An open toothed belt has to be gripped at its end, against the flat underside of a metal tongue. Design the plate that does this from below.

- Belt: round teeth, 3 mm pitch, 15 mm wide, polyurethane with steel cords that must not be cut. It is 1.18 mm thick between the teeth.
- Pull up to 274 N, rising and falling with every move.
- The tongue is 30 mm long. Two M3 countersunk screws come down through it, 26 mm from its outer end and 4 mm either side of the middle, reaching 7.5 mm below its underside.
- Moving with the belt, the plate passes between rail lips 17.4 mm apart and over a bed 8.7 mm below the tongue.
- Indoors, with some dust.
- Quantity: 6,000 a year.

Teeth should carry the pull, not friction alone. Seven grooves share 274 N at 39 N each and take 21 mm of the 30 mm length. The grooves run straight across, so the plate is a 15 mm slice of a toothed 6063-T6 extrusion and no tooth is milled.

Screws through the belt would cut cords, so they stand behind its end, on a land 8 mm long that meets the tongue metal to metal. The rest of the plate lies 1.08 mm lower. The 1.18 mm belt is thus pinched by 0.1 mm however hard the screws are tightened, and they never bear on soft polyurethane.

Under the belt the plate is 6.2 mm thick. At the land it is 7.3 mm, all of it M3 thread, and the screw tips, 0.2 mm lower, still clear the bed by 1.2 mm. The edge where the belt leaves is rounded to 0.5 mm.

The part in FreeCAD (millimetres):

```python
"""Belt clamp plate."""

import FreeCAD as App
import Part
from FreeCAD import Vector

M3 = 3
BELT_PITCH, BELT_W, BELT_BACK, BELT_LAND = 3, 15, 0.8, 0.38
GROOVE_DEEP, GROOVE_FLANK, GROOVE_ROOT_W, GROOVE_MOUTH = 1.3, 0.65, 1.8, 2.3
CARRIAGE_L = 90
ANCHOR_L = 30
CLAMP_X, CLAMP_TEETH, CLAMP_T, CLAMP_NIP, CLAMP_LAND_L = 34, 7, 6.2, 0.1, 8
CLAMP_SCREW_Y = 4
CLAMP_SCREW_X = CARRIAGE_L / 2 - ANCHOR_L + CLAMP_LAND_L / 2
CLAMP_GAP = BELT_LAND + BELT_BACK - CLAMP_NIP
BOTH = (-1, 1)


def extrude_profile(wire):
    """Solid across the belt's width from a closed wire on y = -BELT_W / 2."""
    return Part.Face(wire).extrude(Vector(0, BELT_W, 0))


def tooth_gap():
    """Gap for one tooth of an HTD 3M belt; its mouth lies on z = 0."""
    y = -BELT_W / 2
    start = Vector(-GROOVE_ROOT_W / 2, y, -GROOVE_FLANK)
    end = Vector(GROOVE_ROOT_W / 2, y, -GROOVE_FLANK)
    root = Part.Arc(start, Vector(0, y, -GROOVE_DEEP), end).toShape()
    flanks = Part.makePolygon([end, Vector(GROOVE_MOUTH / 2, y, 0), Vector(-GROOVE_MOUTH / 2, y, 0), start])
    return extrude_profile(Part.Wire([root] + flanks.Edges))


def clamp_body():
    """Origin: on the tongue's underside, at its outer end; the tongue runs toward -x."""
    points = [(0, -CLAMP_GAP), (CLAMP_LAND_L - ANCHOR_L, -CLAMP_GAP), (CLAMP_LAND_L - ANCHOR_L, 0), (-ANCHOR_L, 0),
              (-ANCHOR_L, -CLAMP_GAP - CLAMP_T), (0, -CLAMP_GAP - CLAMP_T), (0, -CLAMP_GAP)]
    body = extrude_profile(Part.makePolygon([Vector(x, -BELT_W / 2, z) for x, z in points]))
    edges = [e for e in body.Edges if e.BoundBox.YLength > BELT_W / 2
             and (e.CenterOfMass.z < -CLAMP_T or e.CenterOfMass.x > -1)]
    body = body.makeFillet(0.5, edges)  # the belt leaves over a round edge
    gap = tooth_gap()
    first_x = CLAMP_X - CARRIAGE_L / 2 - (CLAMP_TEETH - 1) / 2 * BELT_PITCH
    return body.cut([gap.translated(Vector(first_x + i * BELT_PITCH, 0, -CLAMP_GAP)) for i in range(CLAMP_TEETH)])


plate = clamp_body()
for side in BOTH:
    base = Vector(CLAMP_SCREW_X - CARRIAGE_L / 2, side * CLAMP_SCREW_Y, -CLAMP_GAP - CLAMP_T - 1)
    plate = plate.cut(Part.makeCylinder(M3 / 2, CLAMP_GAP + CLAMP_T + 2, base))

result = plate
Part.show(result)
```
